- Keeps a driven wheel's spray and dirt out of a robot's electronics.
- Datum: x from the robot's centreline, y from the wheel's axle, z from the floor.
- Wheel: Ø170 × 45, centred at x = 185, z = 85; it rises and falls by 12.
- The motor's boss, Ø46, reaches inward past x = 157. Wheel and motor are fitted and removed from below.
- A suspension arm moves inboard, up to x = 152.
- Floor plate, z = 48 to 51, with an opening 186.2 long from x = 157 outward. At its middle a well 56 long runs on inward to x = 116, so that the motor's boss and axle can pass.
- The body's side wall, inside face at x = 228.5, is lowered over it and closes the open side.
- On top: a voltage converter of 110 g, 22 high, two M4 screws at (188, ±34.5); its top must stay below z = 230.
- No other load. 600 a year.

This is a splash guard with a small box on its roof, so thin sheet is enough: 1 mm S235, laser cut in one blank, with both ends and the roof bent outward from the inner wall. Steel lets it be welded into the floor plate's opening.

The inner wall stands at x = 157, between arm and tyre. The roof at 187 leaves 4 above the tyre at full rise, and the ends leave 7 before and behind it. The open side stops 2 short of the body wall, so the body can be lowered over it without scraping.

For the boss I cut a slot 52 wide, open below and rounded at z = 125. It clears the Ø46 boss by 3 on each side and lets the motor drop straight out. Reliefs at the corners keep the bends from tearing; beyond them, roof and ends meet with a narrow seam. Two 5.4 holes in the roof take clinch nuts, since 1 mm is too thin for an M4 thread.

CAD program (build123d, mm):

```python
"""Wheel housing. Keeps the tyre's spray out of the body; the shell closes its open side. Drawn where the right one stands."""

from build123d import *

SIDES = (-1, 1)
DOWN = (Align.CENTER, Align.CENTER, Align.MAX)
WIDTH = 460
SKIN = 1.5  # sheet of the shell
FLANK = WIDTH / 2
CLEAR = {2.5: 2.7, 3: 3.4, 4: 4.5, 5: 5.5, 6: 6.6}  # clearance holes
CLINCH = {3: (4.2, 6.3, 1.5), 4: (5.4, 7.9, 2)}  # self-clinching nuts: shank, body, height
EDGE_BREAK = 0.2
BASE_Z = 48
HOUSING_T, HOUSING_X, HOUSING_L, HOUSING_TOP, HOUSING_GAP, HOUSING_SLOT, HOUSING_SLOT_TOP = 1, 157, 186, 187, 2, 52, 125
EAR_W = 9
CONVERTER, CONVERTER_X, CONVERTER_EARS = (60, 44, 22), 188, (0,)  # one on each wheel housing


def ears(size, at, ys):
    """Where the screws of a bought box stand."""
    return [(at[0] + s * (size[0] + EAR_W) / 2, at[1] + y) for s in SIDES for y in ys]


CONVERTER_SCREWS = [(CONVERTER_X + y, x) for x, y in ears(CONVERTER, (0, 0), CONVERTER_EARS)]


def bent_section(line, t, plane):
    """Section of a bent sheet that lies to the right of line; each bend has one thickness as its inside radius."""
    ways = [(Vector(b) - Vector(a)).normalized() for a, b in zip(line, line[1:])]
    rights = [Vector(w.Y, -w.X) for w in ways]
    back = [Vector(p) + (a + b) * t / (1 + a.dot(b)) for p, a, b in zip(line, [rights[0], *rights], [*rights, rights[-1]])]
    with BuildSketch(plane) as section:
        Polygon(*[(p.X, p.Y) for p in back], *line[::-1], align=None)
        for k, (a, b) in enumerate(zip(ways, ways[1:]), 1):
            inside, outside = (line[k], back[k]) if a.cross(b).Z > 0 else (back[k], line[k])
            fillet(section.vertices().sort_by_distance(outside)[0], 2 * t)
            fillet(section.vertices().sort_by_distance(inside)[0], t)
    return section.sketch


def cut_edges(sheet):
    """The cut edges round both sides of a sheet, through all its bends; screw holes and nut seats stay square."""
    beside, reached, edges = {}, [], ShapeList()
    for face in sheet.faces():
        for edge in face.edges():
            beside.setdefault(edge, []).append(face)
    for _ in SIDES:
        side = [max((f for f in sheet.faces() if f not in reached), key=lambda f: f.area)]
        for face in side:
            for edge in face.edges():
                other = next(f for f in beside[edge] if f != face)
                if other.normal_at(edge @ 0.5).dot(face.normal_at(edge @ 0.5)) < 0.999:
                    edges.append(edge)
                elif other not in side:
                    side.append(other)
        reached += side
    return edges.filter_by(lambda e: not e.is_closed or e.radius > CLEAR[6])


brushed = True

t, rim, half = HOUSING_T, FLANK - SKIN - HOUSING_GAP, HOUSING_L / 2
relief, seam = 3 * t, t + 0.3
with BuildPart() as housing:
    extrude(bent_section([(rim, -half), (HOUSING_X, -half), (HOUSING_X, half), (rim, half)], t, Plane.XY.offset(BASE_Z)), HOUSING_TOP - relief - BASE_Z)
    extrude(bent_section([(HOUSING_X, BASE_Z), (HOUSING_X, HOUSING_TOP), (rim, HOUSING_TOP)], t, Plane.XZ), half - relief, both=True)
    flange = rim - HOUSING_X - relief  # beyond the corner reliefs the roof and the ends meet corner to corner, with a narrow seam between
    with Locations((rim - flange / 2, 0, HOUSING_TOP)):
        Box(flange, HOUSING_L - 2 * seam, t, align=DOWN)
    with Locations(*[(rim - flange / 2, k * (half - t / 2), HOUSING_TOP - seam) for k in SIDES]):
        Box(flange, t, relief, align=DOWN)
    with BuildSketch(Plane.YZ.offset(HOUSING_X)):  # the motor's hub rises and falls here
        SlotOverall(2 * HOUSING_SLOT_TOP, HOUSING_SLOT, rotation=90)
    extrude(amount=t, mode=Mode.SUBTRACT)
    with Locations(*[(x, y, HOUSING_TOP) for x, y in CONVERTER_SCREWS]):
        Hole(CLINCH[4][0] / 2, t)
    if brushed:
        chamfer(cut_edges(housing.part), EDGE_BREAK)

result = housing.part
```
